The rear wall of a cover on a moving carriage is yours. Datum: x from the centreline, seen from the front, z from the cover's lower edge.

It's screwed to the rear edge of a 15 mm plate, z 229 to 244, with M6 threads at x ±45 and ±90, z 236.5. Side walls reach x ±129 and are welded to you, the roof's underside is at z 710.

Directly inside stand a gearbox and motor, 130 mm wide, z 259 to 564. Fitters must reach them, and get a key onto an adjusting screw at x 0, z 251.5. The access cover takes M4 screws.

Cables enter through an opening at x 68 to 120, z 560 to 618, lined with a snap-in edge grommet with 6 mm corners. Their drag chain runs off to the left just behind you, centred on z 594, and needs guiding out to x -200. Its end hangs on a steel bracket welded to your outside, x 58 to 98, z 622.5 to 662.5. A second chain is fixed inside, M4 at x ±22, z 674. Chains pull with up to 100 N. 300 a year.

Two chains pull on this wall and it has large openings, so I make it of 3 mm DC01. It stays flat: one laser-cut blank, 258 mm wide and 334 over the ear, from z 229 to 710. It's painted once the side walls and the chain's bracket are welded on.

The access opening is 190 x 280, from z 261 to 541. It shows the gearbox and most of the motor, and leaves 34 mm of sheet at each side for the cover's nuts at x ±105.5. The adjusting screw lies just below it, so a notch 50 mm wide runs down to z 244. Under that, the bottom strip keeps its full 15 mm and bears on the plate's edge, with 6.6 mm holes for the M6 screws.

The cable opening has 6 mm corner radii. On the left an ear 40 mm high, centred on z 594, reaches out to x -205 and guides the chain. Cut from the same blank, it needs no bracket.

All M4 threads are clinch nuts, two for the inner chain and four for the cover.

CAD program (FreeCAD, mm):

```python
"""Housing back. The ear guides the X chain; the window lets its lines in, and the hatch a hand to the X drive."""

import FreeCAD as App
import Part
from FreeCAD import Vector

Y = Vector(0, 1, 0)
SIDES = (1, -1)  # right, left
CLEAR = {3: 3.4, 4: 4.5, 5: 5.5, 6: 6.6, 8: 9, 10: 11}  # ISO 273, medium
CLINCH = {3: (4.2, 6.3, 1.5), 4: (5.4, 7.9, 2)}  # self-clinching nuts, for every thread in thin sheet: hole, body, height
THIN = 1.5
SHEET = 2
THICK = 3
GUIDE = {  # profile rails, sizes 25 and 15; the nipple on a block's end cap: across, long, over the rail's seat
    25: dict(w=23, h=22, screw=6, sink=(11, 9), block=(48, 84, 40), under=5.5, holes=35, thread=8, nipple=(8, 8, 31)),
    15: dict(w=15, h=15, screw=4, sink=(7.5, 5.5), block=(34, 61, 28), under=4.3, holes=26, thread=5, nipple=(6, 16, 22))}
BIG = GUIDE[25]
BLOCK_H = BIG["block"][2]
PLATE = 15
BEAM_Z = 1045
BEAM_H = 200
BEAM_TOP = BEAM_Z + BEAM_H
CARRIAGE_HALF = 127
CARRIAGE_Z = BEAM_TOP + BLOCK_H
BACK_SCREWS_X = (-90, -45, 45, 90)
HOUSING_Z = 1056
HOUSING_H = 712
HOUSING_HALF = CARRIAGE_HALF + SHEET
BACK_HATCH = dict(w=190, h=280, lap=(21, 12), rows=(-120, 120), t=THIN)  # for the X drive
BACK_HATCH_Z, KEY_NOTCH = 1457, 50  # the notch lets a key reach the X drive's push screw
CHAIN_TAB = 40
CHAIN_SCREWS = (-22, 22)
X_CHAIN_Z = 1430
X_CHAIN_R = 220
GUIDE_EAR, BACK_WINDOW = (-205, 40), (68, 120, 1616, 1674)
Z_CHAIN_FIXED = 1750
PORT_R = 6


def holes(points, way, d, depth):
    return [Part.makeCylinder(d / 2, depth, Vector(*p), way) for p in points]


def hatch_screws(hatch, x, z):
    return [(x + s * (hatch["w"] + hatch["lap"][0]) / 2, z + v) for s in SIDES for v in hatch["rows"]]


NUTS = {  # the clinch nuts of each sheet, in its own coordinates: size, where their bodies stand, the way they point
    "Housing back": [(4, [(u, THICK, Z_CHAIN_FIXED - CHAIN_TAB / 2 - HOUSING_Z) for u in CHAIN_SCREWS], Y),
                     (4, [(x, 0, z) for x, z in hatch_screws(BACK_HATCH, 0, BACK_HATCH_Z - HOUSING_Z)], -Y)]}


def nut_holes(piece, t):
    return [hole for size, points, way in NUTS[piece] for hole in holes(points, -way, CLINCH[size][0], t)]


def port(x, z, w, h):
    """A cutter with rounded corners, from its low left corner."""
    box = Part.makeBox(w, THICK, h, Vector(x, 0, z))
    return box.makeFillet(PORT_R, [e for e in box.Edges if e.BoundBox.YLength > THICK / 2])


half, low, top, (ear_x, ear_h), (x0, x1, z0, z1) = HOUSING_HALF, CARRIAGE_Z - HOUSING_Z, HOUSING_H - SHEET, GUIDE_EAR, BACK_WINDOW
back = Part.makeBox(2 * half, THICK, top - low, Vector(-half, 0, low))
ear = Part.makeBox(-ear_x, THICK, ear_h, Vector(ear_x, 0, X_CHAIN_Z + X_CHAIN_R - HOUSING_Z - ear_h / 2))
back = back.fuse(ear).removeSplitter()

back = back.cut(port(x0, z0 - HOUSING_Z, x1 - x0, z1 - z0))
back = back.cut(port(-BACK_HATCH["w"] / 2, BACK_HATCH_Z - HOUSING_Z - BACK_HATCH["h"] / 2, BACK_HATCH["w"], BACK_HATCH["h"]))
back = back.cut(port(-KEY_NOTCH / 2, low + PLATE, KEY_NOTCH, KEY_NOTCH))
back = back.cut(holes([(x, 0, low + PLATE / 2) for x in BACK_SCREWS_X], Y, CLEAR[6], THICK))
back = back.cut(nut_holes("Housing back", THICK))

result = back.removeSplitter()
Part.show(result)
```
